- Fingertip of a hand prosthesis: it touches what the wearer pinches or pushes, and should look like a fingertip with a nail.
- It fits on a steel stem, 4 × 4 mm, that reaches 7 mm forward from the cap's rear plane.
- The stem has an M2 thread across the finger, 4 mm from that plane. An M2 × 5 cap screw is to be used, head 3.8 mm across and 2 mm high. Nothing else supports the cap endwise.
- Room: 17 mm wide, 24 mm long.
- Loads: 50 N straight on the tip, 25 N on the pad.
- Every gram here is swung by the stump, so keep it light.
- Rain, soap and water.
- 400 a year.

A hollow tip with an inner socket suits powder printing, and 400 a year would not soon pay for a mould with cores. PA12 is tough and can be painted.

The tip is 15.4 mm wide and 21.2 mm long, with a 1 mm shell and a nail step on top. A web 6.8 mm thick crosses the hollow and holds the socket. The socket is 4.3 mm square, so a printed hole still slides onto the 4 mm stem. It opens into the hollow at its front end, which lets loose powder out.

The screw head sinks into a 4.2 mm counterbore, so it does not catch. Under it lies 1.85 mm of nylon. Since the stem has no end stop, the screw takes the push: 50 N / (2 × 1.85) = 14 MPa of bearing pressure, which PA12 stands. The M2 screw gets 3 mm of thread in the stem.

CAD program (FreeCAD, mm):

```python
"""Finger cap."""

import FreeCAD as App
import Part
from FreeCAD import Vector

EDGE_R = 0.5  # the round of the rear face's rim
STEM = 4
STEM_LENGTH = 7
STEM_PLAY = 0.3
CAP_SCREW_AT = 4
CAP_WALL = 2
CAP_HOLE = 2.3
CAP_COUNTERBORE = 4.2
FINGER_CAP = [(0, 7.7), (8, 7.5), (14.8, 6.5), (19.3, 4.1), (21.2, 0)]  # length, radius
FINGER_NAIL = (7, 6.1, 3)
NAIL_R = 16
CAP_SHELL, CAP_WEB = 1, 6.8  # the wall of the hollow cap; the web across it, which holds the socket and the screw
FINGER_MOUTH = 0.3


def fingertip(profile, nail, inset=0.0):
    """A solid fingertip with its nail step, or what lies so far inside it."""
    (start, height, fall), length = nail, profile[-1][0]
    profile = [(x * (1 - inset / length), r * (1 - inset / profile[0][1])) for x, r in profile]
    points = [Vector(x, r, 0) for x, r in profile]
    curve = Part.BSplineCurve()
    curve.interpolate(
        Points=points,
        InitialTangent=Vector(profile[1][0], profile[1][1] - profile[0][1], 0),
        FinalTangent=Vector(0, -1, 0),
    )
    base = Part.makePolygon([points[-1], Vector(0, 0, 0), points[0]])
    face = Part.Face(Part.Wire([curve.toShape()] + base.Edges))
    tip = face.revolve(Vector(0, 0, 0), Vector(1, 0, 0), 360)

    step = Part.makeBox(length, 10, 16, Vector(0, height - 5, -8))
    step = step.cut(Part.makeCylinder(NAIL_R, length, Vector(0, height - inset - NAIL_R, 0), Vector(1, 0, 0)))
    step.Placement = App.Placement(Vector(start - inset, 0, 0), App.Rotation(Vector(0, 0, 1), -fall))
    return tip.cut(step)


profile = FINGER_CAP
nail = FINGER_NAIL
mouth = FINGER_MOUTH
screw_side = 1

hollow = fingertip(profile, nail, CAP_SHELL)
hollow = hollow.cut(Part.makeBox(CAP_SHELL + 10, 20, 20, Vector(-10, -10, -10)))
hollow = hollow.cut(Part.makeBox(2 * STEM_LENGTH, CAP_WEB, 20, Vector(-STEM_LENGTH, -CAP_WEB / 2, -10)))

tip = fingertip(profile, nail)
rim = [e for e in tip.Edges if all(abs(v.X) < 1e-5 for v in e.Vertexes)]
tip = tip.makeFillet(EDGE_R, rim)

socket = STEM + STEM_PLAY
tip = tip.cut(Part.makeBox(STEM_LENGTH, socket, socket, Vector(0, -socket / 2, -socket / 2)))
mouth_edges = [e for e in tip.Edges if all(abs(v.X) < 1e-5 for v in e.Vertexes) and e.Length < 2 * socket]
tip = tip.makeChamfer(mouth, mouth_edges)
tip = tip.cut(hollow)

screw_dir = Vector(0, 0, screw_side)
tip = tip.cut(Part.makeCylinder(CAP_HOLE / 2, 10, Vector(CAP_SCREW_AT, 0, 0), screw_dir))
seat = Vector(CAP_SCREW_AT, 0, screw_side * (STEM / 2 + CAP_WALL))
tip = tip.cut(Part.makeCylinder(CAP_COUNTERBORE / 2, 10, seat, screw_dir))

result = tip
Part.show(result)
```
